Holds the socket where a sliding camera boom's cable unplugs from its lift column.

- Datum: the middle of the column's front face; x right, y towards the column, z from the lift block's lower edge.
- The lift block ends at x 32. It has M3 threads in that side at y -19.5, z 15 and 23, and a notch below z 10.3 from x 2.5 outward, cut from its back to y -17.
- A blade above the cable has its front edge at y -17, its lower edge at z 12.
- The cable, 7.6 mm thick, comes out of the column at x 12.5, z 3.
- Socket M12 x 1, facing up, at x 132, y -13.
- The boom slides past at y -25, its brush above z 14 at -24.4; the column's closing strip stands at y -1.
- A hand may pull the plug with 50 N.
- Rain and dust.
- 40 a year.

Only 24 mm lies between boom and strip, so the arm is a bar 20 mm deep and 12 high, with 2 mm free on each side. It is milled from a 6061 block in three set-ups.

Its inner end, 13.7 mm deep, lies in the lift block's notch, 0.3 mm below the ceiling. There it meets the cable, which enters from the column's side and turns right in a channel 8.4 mm wide and 9 deep. The channel is open below, so the cores can be laid in and potted; 3 mm of metal stays above them.

A lug, 10 mm thick, rises beside the lift block and takes two M3 screws, out of the boom's way. The socket screws into an M12 × 1 hole at the far end.

A 50 N pull acts 90 mm from the lug: 4.5 N m, or about 14 MPa in the channelled section. The lug's foot, 10 × 7 mm, carries more: the pull acts 95 mm along and 6.5 mm across from its middle, which gives about 45 MPa. 6061-T6 yields at 240 MPa, so both hold.

CAD program (CadQuery, mm):

```python
"""Socket arm. Origin: the middle of the column's front face, at the arm's underside, 2 below the lift block's lower edge. The lead's sheath ends in its mouth, and the cores are potted in its channel."""

import cadquery as cq

CLEAR = {2: 2.4, 3: 3.4, 4: 4.5, 5: 5.5, 6: 6.6, 8: 9, 12: 13.5, 16: 17.5}

slot_half, strip_w = 17, 16  # 9 between them, for the boom's lead
blade_front = -17
lead_x = (slot_half + strip_w / 2) / 2
lead_way = 8.4
arm_xs, arm_ys, arm_zs, arm_way_y, arm_web, arm_lug = (6, 142), (-23, -3), (694, 706), -10, 3, (10, 7, 723)  # the lead is potted in this arm behind the boom; lug: length, width, top; heights count from the column's lower end, with the lift block's lower edge at 696
socket_at = (132, -13)
socket_screws = [(-19.5, 711), (-19.5, 719)]
blue_half = 32


def block(x0, x1, y0, y1, z0, z1):
    return cq.Workplane("XY", origin=(x0, y0, z0)).box(x1 - x0, y1 - y0, z1 - z0, centered=False)


(x0, x1), (y0, y1), top, (ear_l, ear_w, ear_top) = arm_xs, arm_ys, arm_zs[1] - arm_zs[0], arm_lug

arm = (
    cq.Workplane("XY")
    .polyline([(x0, y1), (x0, blade_front + 0.3), (blue_half, blade_front + 0.3), (blue_half, y0), (x1, y0), (x1, y1)])
    .close()
    .extrude(top)
    .union(block(blue_half, blue_half + ear_l, y0, y0 + ear_w, top, ear_top - arm_zs[0]))
)

channel = (
    cq.Workplane("XY")
    .center((lead_x + socket_at[0]) / 2, arm_way_y)
    .slot2D(socket_at[0] - lead_x + lead_way, lead_way)
    .extrude(top - arm_web)
)
mouth = block(lead_x - lead_way / 2, lead_x + lead_way / 2, arm_way_y, y1, 0, top - arm_web)
socket_hole = cq.Workplane("XY").center(*socket_at).circle(12 / 2).extrude(top)
screw_holes = (
    cq.Workplane("YZ", origin=(blue_half, 0, 0))
    .pushPoints([(y, z - arm_zs[0]) for y, z in socket_screws])
    .circle(CLEAR[3] / 2)
    .extrude(ear_l)
)

result = arm.cut(channel).cut(mouth).cut(socket_hole).cut(screw_holes)
```
